Each of the two swinging blades of a tree shear turns on one upright pin, dropped in from above and kept from turning by a 10 mm steel flag at its head, to which it is welded; that makes 240 a year. Measured down from the flag's underside, fixed bosses with 45 mm bores hold the pin from 0 to 34.5 mm and from 223.5 to 258 mm, and nothing may stand out below. Between them the blade's hub runs on greased, hardened steel bushes at 35.5 to 95.5 mm and 162.5 to 222.5 mm, and in the hardest cut the upper bush presses on the pin with 185 kN.

Bending beside the upper boss decides this pin. The load gathers toward the facing ends of bush and boss. Taken at a third of each length, the arm is 20 + 1 + 11.5 = 32.5 mm, and 185 kN gives 6.0 kNm. On a 45 mm pin that is about 675 MPa at the surface.

Plain structural steel would bend. Quenched and tempered 42CrMo4 yields near 650 MPa at this size, so I also induction harden it: the hard skin takes the peak stress and the wear from the bushes. There is little margin left, and a bent pin is the first thing to look for after a jammed cut.

The pin is turned, then ground 0.06 mm under its bores so that it drops in by hand. At 250 mm long it ends 8 mm above the lower boss's outer face, and a 2 mm chamfer guides it in. The head steps down to a 36 mm spigot as long as the flag is thick, with a 4 mm bevel for the weld.

The part in CadQuery (millimetres):

```python
"""Blade pin."""

import cadquery as cq

PIN_PLAY = 0.06  # every pin is ground this much under its bore
DECK_T = 12
MID_DECK_Z = 246
MID_TOP = MID_DECK_Z + DECK_T
BLADE_FLAG = (34, 24, 56, 10, 36, 16)
WELD_BEVEL = 4  # on each pin's spigot: the groove for the weld to its flag
BLADE_PIN_D = 45


def pin(diameter, length, flag):
    """A pin that hangs from z = 0; its spigot is welded into the flag."""
    return (
        cq.Workplane("XY")
        .circle((diameter - PIN_PLAY) / 2)
        .extrude(-length)
        .faces("<Z")
        .edges()
        .chamfer(2)
        .faces(">Z")
        .workplane()
        .circle(flag[4] / 2)
        .extrude(flag[3])
        .faces(">Z")
        .edges()
        .chamfer(WELD_BEVEL)
    )


result = pin(BLADE_PIN_D, MID_TOP - 8, BLADE_FLAG)
```
